- 30,000 a year, for the driven wheels of a 7.1 kg robotic mower that climbs 40% slopes on wet grass.
- Datum: the rim's outer face; depths run inward from it.
- Rim: a lip 89 mm across and 3 mm thick, then a barrel of 84 mm that tapers to 83 mm at its inner end, 53 mm deep.
- Eight keys run along the barrel from the lip to depth 49. They stand about 1.5 mm high, 3.6 mm wide at the lip and 2.5 mm at the far end.
- The axle runs 65 mm above the ground.
- Room: a wheel arch of 72 mm radius round the axle, with its wall at depth 66. The guard's rear edge stands nearer, 68 mm ahead of the axle.
- Loads: 4.9 N·m peak torque, up to 70 N of weight.
- Outdoors all season; must not creep on the rim.

Grip on wet grass comes from lugs that bite, so the tread has 16 rows of four blocks, up to the 65 mm radius that the axle height sets. The crown between them is domed, from 57 mm radius in the middle to 48.5 mm at the edges, which leaves the edge blocks 12 to 16 mm tall. The two sides are staggered by half a pitch, so one block or another is always coming down.

I press it in natural rubber, which resists tearing at the roots of the blocks. Unprotected, it would crack from ozone outdoors where it is stretched, so the compound needs wax and an antiozonant, and carbon black against sunlight. The bore is 2.5% smaller than the barrel, so the tyre sits stretched. A mouth of the rim's own size starts it on. Friction alone shouldn't carry the torque: eight slots take the keys, at 4.9 / 0.042 / 8 = 15 N each. They run the whole length of the bore, so the tyre slides straight on. At 54 mm wide it covers the whole rim.

The model, in build123d:

```python
"""Drive tyre. z runs outward along the axle from the tyre's inner end; the rim's outer face, the datum, is at z = 54."""

from functools import cache
from math import copysign, cos, radians, sin, tan
from build123d import *

WALL = 3
LAND = 2.8  # a press seat is straight for the length of its land
STRETCH, LEAD_IN = 0.025, 2  # a tyre is stretched onto its rim behind a mouth of the rim's size
AXLE_Z = 65
TYRE_W = 54
LUG_ROWS = 16
EDGE_LUG_W, CROWN_LUG_AT = 8.5, 18.5
CROWN_R, SHOULDER_R, RIM_R, RIM_LIP_R, RIM_KEYS = 57, 48.5, 42, 44.5, 8


def both(half):
    """A whole outline from its left half."""
    return half + [(c[0], -c[1], *c[2:]) for c in reversed(half) if c[1]]


def bent(points, radii, closed=False):
    """Lines through the points, with an arc at each corner."""
    edges, last, first, n = [], None, None, len(points)
    for k, (point, radius) in enumerate(zip(points, radii)):
        start = end = point
        if radius and (closed or 0 < k < n - 1):
            a, b = (point - points[k - 1]).normalized(), (points[(k + 1) % n] - point).normalized()
            half = radians(a.get_angle(b)) / 2
            start, end = point - a * radius * tan(half), point + b * radius * tan(half)
            arc = Edge.make_three_point_arc(start, point + (b - a).normalized() * radius * (1 / cos(half) - 1), end)
        if last is None:
            first = start
        else:
            edges.append(Edge.make_line(last, start))
        if start is not end:
            edges.append(arc)
        last = end
    return Wire(edges + [Edge.make_line(last, first)] * closed)


def contour(corners, inset=0.0, z=0.0, plane=Plane.XY):
    """A face through corners (u, v[, radius]) at height z on the plane, its edges moved in by inset."""
    flat = [Vector(c[0], c[1], z) for c in corners]
    sense = copysign(1, sum(a.cross(b).Z for a, b in zip(flat, flat[1:] + flat[:1])))
    points, radii = [], []
    for k, corner in enumerate(corners):
        a, b = (flat[k] - flat[k - 1]).normalized(), (flat[(k + 1) % len(flat)] - flat[k]).normalized()
        points.append(plane.from_local_coords(flat[k] + Vector(-a.Y - b.Y, a.X + b.X) * (sense * inset / (1 + a.dot(b)))))
        radii.append(max(corner[2] - inset * copysign(1, sense * a.cross(b).Z), 0.5) if corner[2:] and corner[2] else 0)
    return Face(bent(points, radii, closed=True))


def tiers(corners, *levels, plane=Plane.XY):
    """Sections of one outline at levels (z, inset), for a ruled loft."""
    return [contour(corners, inset, z, plane) for z, inset in levels]


def stack(corners, *levels, plane=Plane.XY):
    return Solid.make_loft([face.outer_wire() for face in tiers(corners, *levels, plane=plane)], ruled=True)


def profile(*corners):
    """A half section (r, z[, radius]), to be revolved about z."""
    return contour(corners, plane=Plane.XZ)


def oblong(x0, x1, y0, y1, radius=0):
    return [(x0, y0, radius), (x1, y0, radius), (x1, y1, radius), (x0, y1, radius)]


def polar(radius, angle):
    return radius * cos(radians(angle)), radius * sin(radians(angle))


def turns(count, start=0.0):
    return [Rot(0, 0, start + k * 360 / count) for k in range(count)]


def z_at(z):
    return Pos(0, 0, z)


def forward(x, y, z):
    """A frame whose z points forward."""
    return Pos(x, y, z) * Rot(0, 90, 0)


def rim_keys(play=0.0):
    return [turn * stack(oblong(RIM_R - 2.2, RIM_R + 1.2, -1.5, 1.5), (-1 if play else 5, -play + 0.25), (TYRE_W - 2, -play - 0.3)) for turn in turns(RIM_KEYS)]


def lug_dimple(half):
    """The shallow recess in a lug's top."""
    return stack(oblong(-half, half, -1.6, 1.6), (AXLE_Z - 0.8, 0.2), (AXLE_Z + 1, -0.3))


@cache
def make_drive_tyre():
    pitch, mid, root, bore = 360 / LUG_ROWS, TYRE_W / 2, SHOULDER_R + 1, RIM_R * (1 - STRETCH)
    edge_lugs = []
    for k in range(LUG_ROWS):
        edge_lugs += [polar(AXLE_Z, k * pitch - 3), polar(AXLE_Z, k * pitch + 3), (*polar(root, k * pitch + 6.3), 4), (*polar(root, (k + 1) * pitch - 6.3), 4)]
    with BuildPart() as shoulder:
        extrude(contour(edge_lugs, z=-EDGE_LUG_W / 2), EDGE_LUG_W, dir=(0, 0, 1))
        with Locations(*[turn * forward(0, 0, 0) for turn in turns(LUG_ROWS)]):
            add(lug_dimple(2.4), mode=Mode.SUBTRACT)
    with BuildPart() as crown_lug:
        extrude(contour(both([(AXLE_Z - 0.1, 3.3), (CROWN_R + 1, 4.6, 7), (CROWN_R - 5.5, 10.4)])), 10, both=True)
        extrude(contour(both([(AXLE_Z + 0.4, 5.5), (CROWN_R - 6, 8.2)]), plane=Plane.XZ), 12, both=True, mode=Mode.INTERSECT)
        add(forward(0, 0, 0) * lug_dimple(3.6), mode=Mode.SUBTRACT)
    with BuildPart() as tyre:
        with BuildSketch(Plane.XZ):
            with BuildLine():
                crown = ThreePointArc((SHOULDER_R, 0), (CROWN_R, mid), (SHOULDER_R, TYRE_W))
                Polyline(crown @ 1, (RIM_R - 2, TYRE_W), (RIM_R - 2, 0), crown @ 0)
            make_face()
        revolve(axis=Axis.Z)
        rows = ((TYRE_W, -1, 0), (0, 1, pitch / 2))  # the two sides are staggered
        add([z_at(edge + way * EDGE_LUG_W / 2) * Rot(0, 0, phase) * shoulder.part for edge, way, phase in rows])
        revolve(profile((0, -1), (bore - 0.6, -1), (bore, TYRE_W - WALL - LAND - LEAD_IN), (RIM_R - 0.04, TYRE_W - WALL - LAND), (RIM_R - 0.04, TYRE_W - WALL), (RIM_LIP_R + 0.1, TYRE_W - WALL), (RIM_LIP_R + 0.1, TYRE_W + 1), (0, TYRE_W + 1)), Axis.Z, mode=Mode.SUBTRACT)
        add(rim_keys(0.05), mode=Mode.SUBTRACT)
        with Locations(*[z_at(edge + way * CROWN_LUG_AT) * turn for edge, way, phase in rows for turn in turns(LUG_ROWS, phase)]):
            add(crown_lug.part)
    return tyre.part


result = make_drive_tyre()
```
